People lift this window robot (1.1 kg) off the glass by its upper body. Millimetres from body centre, z from the glass:
- Base: seam z 36; ends R69.5 about (0,±75), waist ±63; lip 2.3 high, 1.25 inside that outline; screw posts end at z 48, at (±38,±119), (−55,55), (55,−55).
- Clear the fan motor, 34 across, to z 83.5, and a plug at (−26.5,53) to z 68.6. Stay below z 105.
- Let out 3 l/s of air.
- Button, 16 body, at (0,−89.5). M8 power socket, flange 11 across flats, at (0,−118.5), its lock ring turned by hand. 4 mm rope at (0,−137).
- Lamp board, z 61.5: screws (±10.5,85), lamps (0,95), (±10.5,95), receiver (0,85).
- Tank neck: y −6 to 28, x −61 to −40, top z 62, filled from above.
- Films 0.5 thick: badge 33 across, central; label 33x11 at y −66.5; window 31 to 52 wide, y 68 to 111.
- 50,000 a year; two mould slides at most.

One hand has to hold it, so I leave a spine about 65 mm wide along the middle and sink a recess into each side. A finger pocket 100 mm long undercuts the spine there. Each pocket needs a slide, and that is all the mould may have, so the vents go into the +x pocket and are formed by the same slide. Its 18 slots, 2 mm wide, open roughly 250 mm², and 3 l/s leave at about 12 m/s.

I mould it in ABS with walls of about 2 mm. The dome peaks at z 90, over the fan motor, and the badge's rim at z 92. The ends are sunk as sloping decks for button, socket, lamps, label and window, and each film has its own shallow recess. The socket's flange sits in a hexagon, so turning the lock ring can't turn the socket. Six bosses come down to z 48 to meet the posts, with 2.3 mm pilots for tapping screws.

CAD program (CadQuery, mm):

```python
"""Shell."""

from math import atan2, cos, degrees, hypot, pi, radians, sin, sqrt, tan
import cadquery as cq

ENDS = (180, 0)  # end A has the socket, end B the window
DISC_Y = 75
END_R = 69.5
WAIST_X = 63
WAIST_R = (DISC_Y**2 + WAIST_X**2 - END_R**2) / (2 * (END_R - WAIST_X))
WALL = 2
SEAM_Z = 36
SHELL_OUTSIDE = [(0, SEAM_Z), (0.5, 48.5), (1.6, 49.6), (2.8, 58.2), (12, 66.4), (14, 95)]  # inset, z
SHELL_BLENDS = (1.2, 1.2, 2.5)  # radii at the step's two creases and at the shoulder
SHELL_INSIDE = [(2.4, SEAM_Z), (2.7, 48), (3.6, 49), (4.7, 57.2), (13.9, 65.4), (16, 95)]
LAP_H = 2.5
LAP_SKIN = 1.1
CROWN_Z, DOME_ACROSS_R, DOME_ALONG_R, CREST_R = 90, 125, 375, 2
BADGE_D, BADGE_Z, BADGE_RIM_D, BADGE_FLARE = 33, 92, 35.5, 28
DECK_Y, DECK_Z, DECK_FALL, DECK_CROWN_R = 59, 71.7, 6, 600  # floor of an end recess, at its inner wall
RECESS_X, RECESS_SPREAD, RECESS_CORNER_R, RECESS_DRAFT = 18, 20, 8, 12
GRIP_X, GRIP_Z, GRIP_R, GRIP_DRAFT = 35.3, 68, 205, 11  # foot of a side recess's wall
LEDGE_Z, LEDGE_FLAT, LEDGE_R = 64, 14, 26  # its floor
POCKET_Y, POCKET_X, POCKET_Z, POCKET_TOP, POCKET_ARCH_R = 50, 29, 69, 83, 230
SLOTS, SLOT_PITCH, SLOT_W, SLOT_Z, SLOT_MARGIN = 18, 5, 2, 72.5, 1.5
ROPE_Y, ROPE_D, CHANNEL_W, CHANNEL_Z = 137, 6.5, 11.5, 43.5
ROPE_EDGE_R = 0.6
FILM = 0.5
WINDOW_Y, WINDOW_IN_X, WINDOW_CORNER, WINDOW_END_Y, WINDOW_SINK = 68, 15.5, (25.8, 106), 111, 0.7
LABEL_Y, LABEL_SIZE, LABEL_SINK = 66.5, (33, 11), 0.4
BUTTON_Y = 89.5
BUTTON_HOLE = 16.5
SOCKET_Y = 118.5
SOCKET_SEAT_Z = 63.4
SOCKET_AF = 11
SOCKET_THREAD = 8
PILOT = 2.3
BOSS_D = 6
SMALL_PILOT = 1.75
SMALL_BOSS_D = 4.5
TOWERS = [(38, 119), (-38, 119), (-55, 55), (-38, -119), (38, -119), (55, -55)]
TOWER_Z = 48
TANK_Y = 11
NECK_W = 34
TANK_INSET = 3.2
SILL_Z = 50.5
PLUG_X = (-55.5, -42)
PLUG_R = 4
LAMP_Y, LAMP_PITCH = 95, 10.5
EYE_Y = -10
TOP_LAMP_Z = 61.5
LAMP_HOLE = 4
EYE_HOLE = 6
LAMPS = [(k * LAMP_PITCH, 0) for k in (-1, 0, 1)]
LAMP_SCREWS = [(k * LAMP_PITCH, EYE_Y) for k in (-1, 1)]


def at_end(solid, end):
    """The solid turned about z to an end of the body."""
    return solid.rotate((0, 0, 0), (0, 0, 1), end)


def placed(solid, location):
    return cq.Workplane(obj=solid.val().moved(location))


def outline(inset, z):
    """The waisted outline of the body, drawn in by inset."""
    lean = atan2(DISC_Y, WAIST_X + WAIST_R)
    r = END_R - inset
    x, y = r * cos(lean), DISC_Y - r * sin(lean)
    return (
        cq.Workplane(origin=(0, 0, z))
        .moveTo(x, -y)
        .threePointArc((WAIST_X - inset, 0), (x, y))
        .threePointArc((0, DISC_Y + r), (-x, y))
        .threePointArc((inset - WAIST_X, 0), (-x, -y))
        .threePointArc((0, -DISC_Y - r), (x, -y))
        .close()
        .val()
    )


def waisted(rows):
    """A solid through outlines, a row being (inset, z)."""
    return cq.Workplane(obj=cq.Solid.makeLoft([outline(*row) for row in rows], True))


def turned(points, x=0, y=0):
    """A solid of revolution about z through (radius, z) points."""
    return cq.Workplane("XZ").polyline(points).close().revolve(360, (0, 0, 0), (0, 1, 0)).translate((x, y, 0))


def pin(d, z0, z1, x=0, y=0, lean=0.6):
    """A boss or a core pin: d across at its tip z1, and wider by the draft towards its root z0."""
    return turned([(0, z0), (d / 2 + abs(z1 - z0) * tan(radians(lean)), z0), (d / 2, z1), (0, z1)], x, y)


def drafted(plan, z0, z1, angle=1):
    """The sketch plan(0) laid at z0 and drawn to z1, narrowing by the angle of draft; plan(grow) is the sketch grown all round."""
    grow = -abs(z1 - z0) * tan(radians(angle))
    return (
        cq.Workplane()
        .placeSketch(plan(0).moved(cq.Location((0, 0, z0))), plan(grow).moved(cq.Location((0, 0, z1))))
        .loft(ruled=True)
    )


def block(x0, x1, y0, y1, z0, z1):
    return cq.Workplane().box(x1 - x0, y1 - y0, z1 - z0, centered=False).translate((x0, y0, z0))


def rounded(x0, x1, y0, y1, r=0, grow=0):
    """A rectangle as a sketch, with corners of radius r."""
    plan = (
        cq.Sketch()
        .push([((x0 + x1) / 2, (y0 + y1) / 2)])
        .rect(x1 - x0 + 2 * grow, y1 - y0 + 2 * grow)
        .reset()
    )
    return plan.vertices().fillet(r + grow).reset() if r else plan


def strap(a, b, width):
    """A sketch with round ends about the points a and b."""
    dx, dy = b[0] - a[0], b[1] - a[1]
    return (
        cq.Sketch()
        .push([((a[0] + b[0]) / 2, (a[1] + b[1]) / 2)])
        .slot(hypot(dx, dy), width, degrees(atan2(dy, dx)))
        .reset()
    )


def rod(d, z0, z1, x=0, y=0):
    return cq.Workplane(origin=(x, y, z0)).circle(d / 2).extrude(z1 - z0)


def pilot(d, mouth, bottom, x=0, y=0):
    """A hole for a tapping screw or a pin, with a lead-in; a deep one has draft, and is d across 4 mm down."""
    lead, depth = 0.4 if bottom > mouth else -0.4, abs(bottom - mouth)
    r = lambda down: d / 2 + (4 - down) * tan(radians(0.55 if depth > 8 else 0))
    return turned([(0, mouth), (d / 2 + 0.3, mouth), (r(0.4), mouth + lead), (r(depth), bottom), (0, bottom)], x, y)


def along_x(solid):
    """A solid drawn along z from a (y, z) outline, turned to lie along x."""
    return placed(solid, cq.Location(cq.Plane.named("YZ")))


def flank(rows):
    """What lies outboard of the waist at -x, a row being (inset, z)."""
    points = [(0, rows[0][1]), *[(WAIST_R + inset, z) for inset, z in rows], (0, rows[-1][1])]
    return at_end(turned(points, WAIST_X + WAIST_R), ENDS[0])


def deck(y, sink=0):
    """A place on the middle line of the floor of recess B, lying in that floor."""
    z = DECK_Z - (y - DECK_Y) * tan(radians(DECK_FALL))
    return cq.Location((0, y, z), (1, 0, 0), -DECK_FALL) * cq.Location((0, 0, -sink))


def dome(wall=0):
    r, half, centre = DOME_ACROSS_R - wall, radians(38), CROWN_Z - DOME_ACROSS_R
    x, edge_z = r * sin(half), centre + r * cos(half)
    arc = cq.Edge.makeThreePointArc(cq.Vector(-x, 0, edge_z), cq.Vector(0, 0, centre + r), cq.Vector(x, 0, edge_z))
    arc = arc.transformGeometry(cq.Matrix())  # a true arc, held as a rational spline
    rest = cq.Wire.makePolygon([cq.Vector(u, 0, w) for u, w in [(x, edge_z), (x, 0), (-x, 0), (-x, edge_z)]])
    profile = cq.Wire.assembleEdges([arc, *rest.Edges()])
    spindle_z = CROWN_Z - DOME_ALONG_R
    return (
        cq.Workplane("XZ")
        .add(profile)
        .toPending()
        .revolve(54, (0, spindle_z, 0), (1, spindle_z, 0))
        .rotate((0, 0, spindle_z), (1, 0, spindle_z), -27)
        .intersect(block(-90, 90, -152, 152, 50, 100))
    )


def recess_walls(grow=0):
    """What the walls of the end recess enclose, from well below its floor upward."""
    low = 46
    lean = (DECK_Z - low) * tan(radians(RECESS_DRAFT))
    spread = radians(RECESS_SPREAD)

    def plan(out):
        out += grow - lean
        y = DECK_Y - out
        x = RECESS_X + out * tan(pi / 4 - spread / 2)
        far = x + 120 * tan(spread)
        return (
            cq.Sketch()
            .polygon([(far, y + 120), (-far, y + 120), (-x, y), (x, y), (far, y + 120)])
            .vertices("<Y")
            .fillet(RECESS_CORNER_R + out)
            .reset()
        )

    return drafted(plan, low, 96, -RECESS_DRAFT)


def under_deck(wall=0):
    cylinder = cq.Workplane("XZ", origin=(0, -15, 0)).circle(DECK_CROWN_R - wall).extrude(-150)
    return placed(cylinder, deck(DECK_Y, DECK_CROWN_R))


def grip_wall(grow=0):
    """What the wall of the side recess at +x encloses."""
    r = lambda z: GRIP_R + grow + (z - GRIP_Z) * tan(radians(GRIP_DRAFT))
    return turned([(0, 46), (r(46), 46), (r(96), 96), (0, 96)], GRIP_X + GRIP_R)


def under_ledge(wall=0):
    """What lies below the floor of the side recess at +x."""
    start, r, sweep = WAIST_R + LEDGE_FLAT, LEDGE_R + wall, radians(40)
    on_arc = lambda a: (start + r * sin(a), LEDGE_Z + LEDGE_R - r * cos(a))
    end = on_arc(sweep)
    return (
        cq.Workplane("XZ")
        .moveTo(start, LEDGE_Z - wall)
        .threePointArc(on_arc(sweep / 2), end)
        .lineTo(start + 30, end[1])
        .lineTo(start + 30, 50)
        .lineTo(WAIST_R - 10, 50)
        .lineTo(WAIST_R - 10, LEDGE_Z - wall)
        .close()
        .revolve(360, (0, 0, 0), (0, 1, 0))
        .translate((WAIST_X + WAIST_R, 0, 0))
    )


def shell_wall():
    wall = waisted(SHELL_OUTSIDE)
    for (_, z), r in zip(SHELL_OUTSIDE[1:], SHELL_BLENDS):
        wall = wall.edges().filter(lambda e: e.geomType() == "CIRCLE" and abs(e.Center().z - z) < 0.01).fillet(r)
    return wall


def shell_skin():
    """The shell's outer shape as one solid."""
    skin = dome()
    for end in ENDS:
        skin = skin.cut(at_end(recess_walls(), end)).cut(at_end(grip_wall(), end))
    skin = (
        skin.faces("%REVOLUTION")
        .edges()
        .filter(lambda e: abs(e.Center().x) < 70 and abs(e.Center().y) < 140 and e.Center().z > 55)
        .fillet(CREST_R)
    )
    deck_floor = under_deck().intersect(recess_walls(CREST_R + 0.5)).intersect(block(-90, 90, 0, 152, 50, 100))
    ledge_floor = under_ledge().intersect(grip_wall(CREST_R + 0.5))
    for end in ENDS:
        skin = skin.union(at_end(deck_floor, end)).union(at_end(ledge_floor, end))
    return (
        skin.union(block(-90, 90, -152, 152, SEAM_Z - 1, 54))
        .intersect(shell_wall())
        .union(pin(BADGE_RIM_D, CROWN_Z - 4, BADGE_Z, lean=BADGE_FLARE))
    )


def pocket_back(grow=0):
    r = lambda z: GRIP_R + GRIP_X - POCKET_X + grow + (z - POCKET_Z) * tan(radians(3))
    return turned([(0, 60), (r(60), 60), (r(96), 96), (0, 96)], GRIP_X + GRIP_R)


def pocket_section(grow=0):
    y, r, centre = POCKET_Y + grow, POCKET_ARCH_R + grow, POCKET_TOP - POCKET_ARCH_R
    low, high = POCKET_Z - grow, centre + sqrt(r**2 - y**2)
    return (
        cq.Sketch()
        .segment((-y, high), (-y, low))
        .segment((-y, low), (y, low))
        .segment((y, low), (y, high))
        .arc((y, high), (0.0, centre + r), (-y, high))
        .assemble()
        .reset()
        .vertices()
        .fillet(2 + grow)
        .reset()
    )


def finger_pocket():
    """The pocket under the grip at +x, running on outward as its slide does."""
    return along_x(drafted(pocket_section, POCKET_X - 3, 110, -0.6)).intersect(pocket_back())


def vent_slots():
    slots = cq.Workplane()
    for k in range(SLOTS):
        y = (k - (SLOTS - 1) / 2) * SLOT_PITCH
        top = POCKET_TOP - SLOT_MARGIN - y**2 / (2 * POCKET_ARCH_R)
        back = POCKET_X + y**2 / (2 * GRIP_R)
        plan = lambda grow: strap((y, SLOT_Z + SLOT_W / 2), (y, top - SLOT_W / 2), SLOT_W + 2 * grow)
        slots = slots.union(along_x(drafted(plan, back + 1.5, back - 4.5, 1)))
    return slots


def window_outline(grow=0):
    x, y = WINDOW_CORNER
    spread = atan2(x - WINDOW_IN_X, y - WINDOW_Y)
    rise = WINDOW_END_Y - y
    arc_r = (x**2 + rise**2) / (2 * rise)
    near = WINDOW_IN_X + grow * tan(pi / 4 - spread / 2)
    length = WINDOW_END_Y - WINDOW_Y + 5
    far = near + (length + grow) * tan(spread)
    return (
        cq.Sketch()
        .polygon([(far, length), (-far, length), (-near, -grow), (near, -grow), (far, length)])
        .push([(0, WINDOW_END_Y - arc_r - WINDOW_Y)])
        .circle(arc_r + grow, mode="i")
        .reset()
        .vertices()
        .fillet(1.5 + grow)
        .reset()
    )


def rope_way(width):
    """The U round the rope hole, open towards the end of the body."""
    return strap((0, -ROPE_Y), (0, -ROPE_Y - 16), width)


def hexagon(across_flats, x=0, y=0):
    r = across_flats / sqrt(3)
    corners = [(x + r * cos(k * pi / 3), y + r * sin(k * pi / 3)) for k in range(6)]
    return cq.Sketch().polygon([*corners, corners[0]])


def shell_room():
    """The hollow of the shell, with its bosses and rope tube left standing."""
    room = dome(WALL)
    recess = recess_walls(WALL).cut(under_deck(WALL))
    grip = grip_wall(WALL).cut(under_ledge(WALL))
    pocket = pocket_back(WALL).intersect(
        drafted(lambda grow: rounded(0, 60, -POCKET_Y - WALL - 1, POCKET_Y + WALL + 1, grow=grow), 96, POCKET_Z - WALL)
    )
    for end in ENDS:
        room = room.cut(at_end(recess, end)).cut(at_end(grip, end)).cut(at_end(pocket, end))
    room = (
        room.union(block(-90, 90, -152, 152, SEAM_Z - 1, 54))
        .intersect(waisted(SHELL_INSIDE))
        .union(waisted([(LAP_SKIN, SEAM_Z), (LAP_SKIN + 0.1, SEAM_Z + LAP_H)]))
        .union(pin(BADGE_RIM_D - 2 * WALL, CROWN_Z - 6, BADGE_Z - FILM - WALL, lean=BADGE_FLARE))
    )
    # the wall is eased where it slides down past the tank
    room = room.union(
        block(-70, -50, TANK_Y - NECK_W / 2 - 0.6, TANK_Y + NECK_W / 2 + 0.6, SEAM_Z + 4, SILL_Z + 0.5)
        .cut(flank([(TANK_INSET - 0.6, 30), (TANK_INSET - 0.25, 60)]))
    )
    # rope channel and its tube
    room = room.cut(drafted(lambda grow: rope_way(CHANNEL_W + 2 * WALL + 2 * grow), CHANNEL_Z - WALL, 70, -1.5))
    room = room.cut(drafted(lambda grow: rope_way(ROPE_D + 3 + 2 * grow), SEAM_Z, CHANNEL_Z, -1))
    # seat of the socket
    room = room.cut(pin(16, 70, SOCKET_SEAT_Z - WALL, 0, -SOCKET_Y, 2))
    for x, y in TOWERS:
        room = room.cut(pin(BOSS_D, 70, TOWER_Z, x, y))
        room = room.union(pilot(PILOT, TOWER_Z, TOWER_Z + 12.5, x, y))
    for x, y in LAMP_SCREWS:
        room = room.cut(pin(SMALL_BOSS_D, 71, TOP_LAMP_Z, x, LAMP_Y + y))
        room = room.union(pilot(SMALL_PILOT, TOP_LAMP_Z, TOP_LAMP_Z + 5.9, x, LAMP_Y + y))
    return room


def tank_opening():
    plan = lambda grow: rounded(
        -80, PLUG_X[1] - 0.35, TANK_Y - NECK_W / 2 - 0.1, TANK_Y + NECK_W / 2 + 0.1, PLUG_R, grow
    )
    return drafted(plan, SILL_Z, POCKET_Z - 1, -3)


def channel_mouth(body):
    """The edges where the rope channel breaks out through the skin."""
    box = cq.selectors.BoxSelector((-9, -147, CHANNEL_Z - 0.5), (9, -129, 68), boundingbox=True)
    edges = [edge for face in body.faces(box).vals() for edge in face.Edges()]
    return [edge for edge in edges if sum(edge.isSame(other) for other in edges) == 1]


def shell_face():
    """The skin with the recesses and holes that open upward."""
    face = shell_skin().cut(drafted(lambda grow: rope_way(CHANNEL_W + 2 * grow), CHANNEL_Z, 70, -1.5))
    face = face.newObject(channel_mouth(face)).fillet(ROPE_EDGE_R)
    face = face.cut(rod(BADGE_D + 0.3, BADGE_Z - FILM, BADGE_Z + 1))
    window = drafted(lambda grow: window_outline(0.15 + grow), 0, 1.5, -8)
    face = face.cut(placed(window, deck(WINDOW_Y, WINDOW_SINK)))
    width, length = LABEL_SIZE
    label = drafted(
        lambda grow: rounded(-width / 2 - 0.15, width / 2 + 0.15, -length / 2 - 0.15, length / 2 + 0.15, 0.8, grow),
        0, 1, -8,
    )
    face = face.cut(at_end(placed(label, deck(LABEL_Y, LABEL_SINK)), ENDS[0]))
    for x, y in LAMPS:
        face = face.cut(rod(LAMP_HOLE, 63, 75, x, LAMP_Y + y))
    return (
        face.cut(rod(EYE_HOLE, 63, 75, 0, LAMP_Y + EYE_Y))
        .cut(rod(BUTTON_HOLE, 63, 75, 0, -BUTTON_Y + 0.1))
        .cut(drafted(lambda grow: hexagon(SOCKET_AF + 0.2 + 2 * grow, 0, -SOCKET_Y), SOCKET_SEAT_Z, 70, -3))
        .cut(rod(SOCKET_THREAD + 0.3, 58, 70, 0, -SOCKET_Y))
        .cut(pin(ROPE_D, CHANNEL_Z + 1, SEAM_Z - 1, 0, -ROPE_Y, 0.6))
        .cut(tank_opening())
    )


shell = shell_face().cut(shell_room())
pocket = finger_pocket()
for end in ENDS:
    shell = shell.cut(at_end(pocket, end))
shell = shell.cut(vent_slots())

result = shell
```
